To close the index finger of a prosthetic hand, a crank in the palm pulls a short lever at the knuckle through this part, with up to 330 N. It joins two ball joints 37.2 mm apart, whose pins stand at right angles to each other; each joint has an outer ring 8 mm across and 2.2 mm wide, which this part holds. At the crank it works in a fork slot 3.6 mm wide, at the finger in one 6.1 mm wide, and both forks leave a radius of 5.7 mm free round the ball; the hand is used daily under a cover, and 12 are needed a year.

A straight pull between two balls needs only a straight bar with an eye at each end. The pins are crossed, so one eye lies flat and the other stands on edge. I mill the part from 42CrMo4 bar in two directions, one for each eye, which needs no twisting or welding.

The eyes are 10.4 mm across and 2.2 mm thick, so their round rims stay 0.5 mm inside the free radius and they can tilt in their slots. Their 8 mm bores take the pressed joint rings and leave 1.2 mm of steel all round.

Between the eyes the bar is 2.2 mm square. At 330 N that makes 68 MPa, and the two sides of an eye carry 62 MPa, so steel has ample reserve at this size. Fillets of 3 mm radius lead from bar to eye. A 3 mm wide flat at each end is where the holding tab is cut off; its corners reach 5.4 mm from the ball's centre, still 0.3 mm inside the free radius.

CAD program (CadQuery, mm):

```python
"""Index link."""

import math
import cadquery as cq

RUN = 0.05  # play of a machined running fit, taken off the shaft
PALM_X = -38
FINGER_CRANK, FINGER_CRANK_ANGLE = 7.2, 140  # an eccentric
ROCKER_Y = 11
ROCKER_T = 6.4
ROCKER_ARM = 17.6
ROCKER_SET = 25
ROCKER_ANGLES = {"index": 90, "middle": 180}
EYE_D = 10.4
EYE_BORE = 8
EYE_T = 2.2
EYE_BLEND = 3
EYE_LAND = 1.5
PIVOT_BALL_W = 6
KNUCKLE_Y = 3
KNUCKLES = {"index": (-82, 24, 13), "middle": (-82, -2, 13), "ring": (-82, -20.5, 11), "little": (-70, -35, 11)}  # x, z, width of the fork
LEVER_R = 10.5
LEVER_ANGLE = 125
LEVER_CHEEK = 2
LEVER_Z = -5.9
LEVER_T = PIVOT_BALL_W + 2 * RUN + 2 * LEVER_CHEEK


def sin(angle):
    return math.sin(math.radians(angle))


def cos(angle):
    return math.cos(math.radians(angle))


def polar(r, angle, about=(0, 0)):
    return about[0] + r * cos(angle), about[1] + r * sin(angle)


def point(place, x=0.0, y=0.0, z=0.0):
    return cq.Vector(*(place * cq.Location((x, y, z))).toTuple()[0])


name = "index"

FINGER_POST = polar(FINGER_CRANK, FINGER_CRANK_ANGLE, (PALM_X, 0))
knuckle_x, knuckle_z, _ = KNUCKLES[name]
LEVER = cq.Location((knuckle_x, KNUCKLE_Y, knuckle_z), (0, 0, 1), LEVER_ANGLE)  # x runs from the knuckle to the ball, and the ball's pin lies along z
ROCKER = cq.Location((FINGER_POST[0], ROCKER_Y, FINGER_POST[1]), (0, 1, 0), -ROCKER_SET)
ear_x, ear_z = polar(ROCKER_ARM, ROCKER_ANGLES[name])
LINK_ENDS = (point(ROCKER, ear_x, ROCKER_T / 2, ear_z), point(LEVER, LEVER_R, 0, LEVER_Z + LEVER_T / 2))

length, r, half = (LINK_ENDS[0] - LINK_ENDS[1]).Length, EYE_D / 2, EYE_T / 2
blend = -math.sqrt((r + EYE_BLEND) ** 2 - (half + EYE_BLEND) ** 2) - 0.1
hollow = (blend, half + EYE_BLEND)  # centre of the blend
side = math.degrees(math.atan2(hollow[1], hollow[0]) - math.acos((r + EYE_BLEND) / math.hypot(*hollow)))
land = math.degrees(math.asin(EYE_LAND / r))


def view(plane):
    """An eye at the origin of the plane, with the bar running off along -x."""
    return (
        cq.Workplane(plane)
        .moveTo(-length - EYE_D, 0)
        .lineTo(-length - EYE_D, half)
        .lineTo(blend, half)
        .threePointArc(polar(-EYE_BLEND, (side + 90) / 2, hollow), polar(-EYE_BLEND, side, hollow))
        .lineTo(*polar(r, side))
        .threePointArc(polar(r, (side + land) / 2), polar(r, land))
        .lineTo(r, EYE_LAND)  # where the tab is cut off
        .lineTo(r, 0)
        .mirrorX()
        .extrude(EYE_D, both=True)
    )


lever_end = cq.Plane(origin=(-length, 0, 0), xDir=(-1, 0, 0), normal=(0, 0, 1))

bar = view(cq.Plane.named("XZ")).intersect(view(lever_end))
bar = bar.cut(cq.Workplane("XZ").circle(EYE_BORE / 2).extrude(EYE_T, both=True))
bar = bar.cut(cq.Workplane(lever_end).circle(EYE_BORE / 2).extrude(EYE_T, both=True))

result = bar
```
